- Distance piece that holds sheet-metal covers off the frame of a guillotine shear. One design serves two places.
- Six hold the leg covers and chute walls: from the side plate's inner face to the back of the sheet is 69 mm.
- One holds the front of a hood: from the hold-down plate to the back of the hood is also 69 mm.
- The covers are 3 mm sheet with 6.6 mm holes, in places two sheets thick; all but the hood come off for service. Their M6 screws reach 9 to 13 mm beyond the sheet.
- Load: allow 500 N sideways at the cover's end, from someone leaning on it or a cut piece knocking the wall.
- Workshop air with scale and dust.
- 420 a year.

At 420 a year and with one working dimension, this should be the simplest piece that keeps its length: 16 mm round mild steel, sawn to 69 and tapped M6 at one end. The plain end is welded on, so a cover comes off with one screw at each stay and no loose spacer falls out.

The side load bends it at the weld: 500 x 69 / (π x 16³ / 32) = 86 N/mm². A 10 mm bar would see 351, above the steel's yield of 235. The 16 mm end also leaves 5 mm of wall round the thread and a flat face for the sheet.

The hole is 16 deep, 3 more than the longest screw reaches, so the screw clamps the sheet before it meets the bottom.

The model, in build123d:

```python
"""Stay."""

from build123d import *

PZ = (0, 0, 1)
NZ = (0, 0, -1)
ORIGIN = (0, 0, 0)
CUT = Mode.SUBTRACT
FRAME_X = 1720
COVER_X = 1648
COVER_T = 3
STAY_L = FRAME_X - COVER_X - COVER_T


def at(place, way=PZ, across=None):
    """A place whose z points that way."""
    return Location(Plane(origin=place, x_dir=across, z_dir=way))


def row(places, way=PZ, across=None):
    return [at(place, way, across) for place in places]


def boss(d, length, places=(ORIGIN,), way=PZ, mode=Mode.ADD):
    with Locations(*row(places, way)):
        Cylinder(d / 2, length, align=(Align.CENTER, Align.CENTER, Align.MIN), mode=mode)


def drill(d, depth, places=(ORIGIN,), way=PZ):
    boss(d, depth, places, way, CUT)


with BuildPart() as p:
    boss(16, STAY_L)
    drill(6, 16, [(0, 0, STAY_L)], NZ)

result = p.part
```
